Upper deck of a ducted quadcopter. It closes the frame, locates four ducts and carries the battery. Positions are from the deck's centre, x right and y to the rear.

- Ducts at (±66.5, ±50.5), 80.9 mm outside, hang by a lip 92.8 mm across that rests on this deck.
- M3 screws into 5 mm posts at (±66.5, ±93.8), (±104, ±28.9), (±14.3, -90.5), (±14, 90.5) and (0, -25.5). Each pulls 650 N.
- Two upright plates, 2 mm thick, have tabs 8.4 mm long at (±10.5, -83). They hold a camera 19 mm wide, whose 12.4 mm lens looks ahead and tilts up to 30 degrees.
- A pack 36 mm wide, 75 mm long and 180 g is held by straps 20 to 25 mm wide, at a place chosen for balance, about (0, 10). Allow 9 N of upward pull.
- The battery plug, 15.6 x 8.1 mm, passes through near (0, 75).
- Radio aerials lie close by and mustn't be screened.
- 300 a year.

Aerials nearby rule out a conducting sheet, so this is phenolic laminate, 1.5 mm thick, drilled and routed.

The rings need no hubs. An 81.4 mm bore and a 46 mm outer radius leave a 5.3 mm band under the duct's lip, enough for a 5 mm post. Around each 3.2 mm screw hole in this band only about 1 mm of laminate remains on either side, which is the plate's weakest place.

Three pairs of strap slots, 30.5 x 3 mm, let the pack move fore and aft. A strap runs under the spine, which takes its pull. Even if the 4 mm web outside a slot took half of the 9 N, spread along 27.5 mm, it would see only 4.5 x 27.5 / 12 = 10 N mm, about 7 MPa.

The bare deck isn't safe for the pack. Centred at y = 10, the pack reaches forward to y = -27.5 and would lie on the button head at (0, -25.5), which stands 1.65 mm proud and can dent or pierce a soft lithium cell. So the pack rests on a pad of firm closed-cell foam, 6 mm thick and 30 mm wide, cut from adhesive-backed sheet and stuck to the deck from y = -20 to y = 47. The pad stops short of the head because the foot of an action camera's cradle can be screwed flat to the deck there, and reaches back to y = -21. That foot is 2 mm thick and lifts the head to 3.65 mm. Squeezed by a quarter, to 4.5 mm, the pad still holds the pack 4.5 - 1.65 = 2.85 mm over the head on the bare deck, and 4.5 - 3.65 = 0.85 mm over it on the foot.

A 22 x 8.6 mm slot passes the plug. Angular windows lighten the spine between these features, with 1.3 mm corner radii for the cutter.

The model, in CadQuery:

```python
"""Top plate."""

import cadquery as cq
from math import acos, atan2, cos, degrees, hypot, radians, sin, sqrt

ROTOR_X, ROTOR_Y = 66.5, 50.5  # 167 across the diagonal
TOP_T = 1.5  # the battery's foam pad, 6 mm thick and 30 wide, is stuck on top from y = -20 to 47 and not drawn
QUARTERS = {"front left": (-1, -1), "front right": (1, -1), "rear left": (-1, 1), "rear right": (1, 1)}
M3_HOLE = 3.2
RING_R, RING_BORE = 46, 81.4
SPINE_HALF, SPINE_END, END_R = 17.7, 95.5, 3
NECK_R, WAIST_R = 8.5, 8  # blends from spine to ring, and from ring to ring
FLANK_X, FLANK_R, FLANK_BLEND = 23.2, 21, 3  # the spine's edge in the side openings
NOSE_NOTCH_W, NOSE_NOTCH_Y, NOSE_NOTCH_R = 18.6, -86.3, 6.3
WINDOW_R = 1.3
POST_D = 5
TAIL_POST_X, END_POST_Y, MIDDLE_POST_Y, RING_POST_R = 14, 90.5, 25.5, 43.3
NOSE_POST_GAP = 0.3  # between each upright plate and the nose post beside it, whose surface is knurled
STRAP_SLOT, STRAP_PITCH = (30.5, 3), 51.2  # for 20 to 25 mm battery straps
CROSS_SLOT, CROSS_SLOT_Y = (20.5, 2.5), -57
LEAD_SLOT, LEAD_SLOT_Y = (22, 8.6), 74.7  # an XT60, 15.6 x 8.1, passes through
TIE_HOLE, TIE_X, TIE_Y = 2, 3, 86.5
KITE_WINDOW = [(2.3, 12.5), (2.3, -7.5), (4.3, -9.8), (10, -3)]
WING_WINDOW = [(5.7, 14.5), (23.6, 29), (20.4, 33.5), (5.7, 27.3)]
SLANT_WINDOW = [(2.6, -37.5), (4.8, -49), (11.6, -53), (14.3, -51), (12.5, -42.3), (4.6, -35.4)]
NOSE_WINDOW = [(2.7, -68.3), (5.3, -75.2), (8.5, -75.2), (12.2, -68.5), (10.7, -63), (6.3, -60.3), (4.3, -62)]
TAIL_WINDOW = [(2.7, 46.5), (7, 39.8), (11.2, 39.8), (11.2, 60), (5.2, 68), (2.7, 66.5)]
INWARD = 30
SIDE_T = 2
TAB_L = 8.4
TAB_Y = -83
TAB_RELIEF = 1.3
TAB_SLOT = (SIDE_T + 0.2, TAB_L + 0.05)  # the width takes up the scatter of sheet and camera
CAMERA_W = 19


def polar(r, angle, centre=(0, 0)):
    return (centre[0] + r * cos(radians(angle)), centre[1] + r * sin(radians(angle)))


def toward(a, b, r):
    """The point r from a on the way to b."""
    return polar(r, degrees(atan2(b[1] - a[1], b[0] - a[0])), a)


def inward(sx, sy):
    """The direction of the lower plate's inward spoke at a rotor; the ring's posts stand over the two outer spokes."""
    return degrees(atan2(-sy * sin(radians(INWARD)), -sx * cos(radians(INWARD))))


ROTORS = [(sx * ROTOR_X, sy * ROTOR_Y) for sx, sy in QUARTERS.values()]
OUTER_SPOKES = (120, 240)
RING_POSTS = [
    polar(RING_POST_R, inward(sx, sy) + a, (sx * ROTOR_X, sy * ROTOR_Y))
    for sx, sy in QUARTERS.values()
    for a in OUTER_SPOKES
]
SIDE_X = (CAMERA_W + SIDE_T) / 2
NOSE_POST_X = SIDE_X + (SIDE_T + POST_D) / 2 + NOSE_POST_GAP
NOSE_POSTS = [(s * NOSE_POST_X, -END_POST_Y) for s in (-1, 1)]
TAIL_POSTS = [(s * TAIL_POST_X, END_POST_Y) for s in (-1, 1)]
BODY_POSTS = [*NOSE_POSTS, *TAIL_POSTS, (0, -MIDDLE_POST_Y)]
FRAME_HOLES = [*RING_POSTS, *BODY_POSTS, (0, MIDDLE_POST_Y)]  # the last hole stays empty: a capacitor below it takes the place of a post
TAB_RELIEFS = [(s * SIDE_X + i * TAB_SLOT[0] / 2, TAB_Y + k * (TAB_SLOT[1] - TAB_RELIEF + 0.2) / 2) for s in (-1, 1) for i in (-1, 1) for k in (-1, 1)]


def window(corners, both_ends=False):
    """A window with round corners and its mirror images."""
    body = cq.Workplane("XY").polyline(corners).close().extrude(TOP_T).edges("|Z").fillet(WINDOW_R)
    body = body.mirror("YZ", union=True)
    if both_ends:
        body = body.mirror("XZ", union=True)
    return body


def plate_outline():
    """Spine and four rings, with the side openings and the notch for the lens."""
    rotor = (ROTOR_X, ROTOR_Y)
    neck = (SPINE_HALF + NECK_R, ROTOR_Y + sqrt((RING_R + NECK_R) ** 2 - (ROTOR_X - SPINE_HALF - NECK_R) ** 2))
    waist = sqrt((RING_R + WAIST_R) ** 2 - ROTOR_Y**2)
    flank = (FLANK_X + FLANK_R, 0)
    apart = hypot(ROTOR_X - flank[0], ROTOR_Y)
    corner = polar(FLANK_R, degrees(atan2(ROTOR_Y, ROTOR_X - flank[0]) + acos((FLANK_R**2 + apart**2 - RING_R**2) / (2 * FLANK_R * apart))), flank)
    at_neck, outer, inner = (toward(rotor, c, RING_R) for c in (neck, (ROTOR_X + waist, 0), (ROTOR_X - waist, 0)))
    quarter = (
        cq.Workplane("XY")
        .moveTo(FLANK_X, 0)
        .lineTo(0, 0)
        .lineTo(0, SPINE_END)
        .lineTo(SPINE_HALF, SPINE_END)
        .lineTo(SPINE_HALF, neck[1])
        .radiusArc(at_neck, -NECK_R)
        .threePointArc(polar(RING_R, 0, rotor), outer)
        .radiusArc((ROTOR_X + waist - WAIST_R, 0), -WAIST_R)
        .lineTo(ROTOR_X - waist + WAIST_R, 0)
        .radiusArc(inner, -WAIST_R)
        .radiusArc(corner, RING_R)
        .radiusArc((FLANK_X, 0), -FLANK_R)
        .close()
        .extrude(TOP_T)
        .edges(cq.selectors.NearestToPointSelector((*corner, TOP_T / 2)))
        .fillet(FLANK_BLEND)
    )
    notch = (
        cq.Workplane("XY")
        .box(NOSE_NOTCH_W, 2 * NOSE_NOTCH_W, TOP_T, centered=(True, True, False))
        .edges("|Z")
        .fillet(NOSE_NOTCH_R)
        .translate((0, NOSE_NOTCH_Y - NOSE_NOTCH_W, 0))
    )
    return (
        quarter.mirror("YZ", union=True)
        .mirror("XZ", union=True)
        .cut(notch)
        .edges("|Z")
        .filter(lambda e: abs(e.Center().y) > SPINE_END - 0.1 and abs(e.Center().x) > 1)
        .fillet(END_R - 0.2)
    )


plate = plate_outline().cut(window(WING_WINDOW, both_ends=True))
for w in (KITE_WINDOW, SLANT_WINDOW, NOSE_WINDOW, TAIL_WINDOW):
    plate = plate.cut(window(w))

plate = (
    plate.faces(">Z")
    .workplane(origin=(0, 0, 0))
    .pushPoints(ROTORS)
    .hole(RING_BORE)
    # the side plates' slots, with drilled corners
    .pushPoints([(-SIDE_X, TAB_Y), (SIDE_X, TAB_Y)])
    .rect(*TAB_SLOT)
    .cutThruAll()
    .pushPoints(TAB_RELIEFS)
    .hole(TAB_RELIEF)
    .rarray(2 * SPINE_HALF, STRAP_PITCH, 2, 3)
    .slot2D(*STRAP_SLOT, 90)
    .cutThruAll()
    .pushPoints([(0, CROSS_SLOT_Y)])
    .slot2D(*CROSS_SLOT)
    .cutThruAll()
    .pushPoints([(0, LEAD_SLOT_Y)])
    .slot2D(*LEAD_SLOT)
    .cutThruAll()
    .pushPoints(FRAME_HOLES)
    .hole(M3_HOLE)
    .pushPoints([(-TIE_X, TIE_Y), (TIE_X, TIE_Y)])
    .hole(TIE_HOLE)
)

result = plate
```
